One pin design serves two places in the arm lock of a folding drone: as the lever's pivot, and as the catch that holds the arm open.
- Measured from the outer face of one lever cheek, the cheeks fill 0 to 4.8 mm and 17.2 to 22 mm. Their holes are 6.00 mm.
- Between them lies a 12 mm thick aluminium lug. At the pivot it has a 6.03 mm bore; at the catch it is a wedge face, 6° off square to the pull, along which the pin rubs each time the arm is locked.
- Load: 1 kN across the pin, from lug to cheeks.
- The cheeks are thin, so nothing may be forced into them. A crew must be able to take the pin out.
- Rain and detergent.
- 800 a year, both places together.

Rubbing on a wedge under load calls for a hard, smooth surface, and the wet calls for stainless. I turn the pin from 420 bar with stock on the shank, harden and temper it, then grind it.

The shank is 5.96 mm, a slip fit in the 6 mm holes. An 8 mm head, 1.2 mm high, stops it at one cheek. Beyond the other, a 5 mm groove takes a standard E-clip, so the pin comes out without a press. The groove starts 22.1 mm from the head, which leaves 0.1 mm over the cheeks. A small relief under the head lets the grinding wheel run out.

With the load spread over the 12 mm lug and carried at mid-cheek, bending is 500 N × 5.6 mm = 2.8 N m. Over a section modulus of 20.8 mm³ that is 135 MPa, low for hardened 420.

The model, in CadQuery:

```python
"""Lever pin."""

import cadquery as cq

EDGE = 0.3  # chamfer on small turned pieces
PIN_D = 6
PIN_PLAY = 0.04
PIN_RELIEF = (0.8, 0.2)
CLIP_GROOVE = 5
LEVER_PIN_HEAD = (8, 1.2)
LEVER_ROOT_H = 22


def spun(profile):
    """The solid that a profile of (radius, height) makes about z."""
    return cq.Workplane("XZ").polyline(profile).close().revolve(360, (0, 0), (0, 1))


def lever_pin_profile():
    r, neck, (head_d, high), groove = (PIN_D - PIN_PLAY) / 2, CLIP_GROOVE / 2, LEVER_PIN_HEAD, -LEVER_ROOT_H - 0.1
    end, (relief, deep) = groove - 0.8 - 1.5, PIN_RELIEF
    return [(0, end), (r - 0.4, end), (r, end + 0.4), (r, groove - 0.8), (neck, groove - 0.8), (neck, groove), (r, groove), (r, -relief), (r - deep, -relief), (r - deep, 0),
            (head_d / 2, 0), (head_d / 2, high - EDGE), (head_d / 2 - EDGE, high), (0, high)]


result = spun(lever_pin_profile())
```
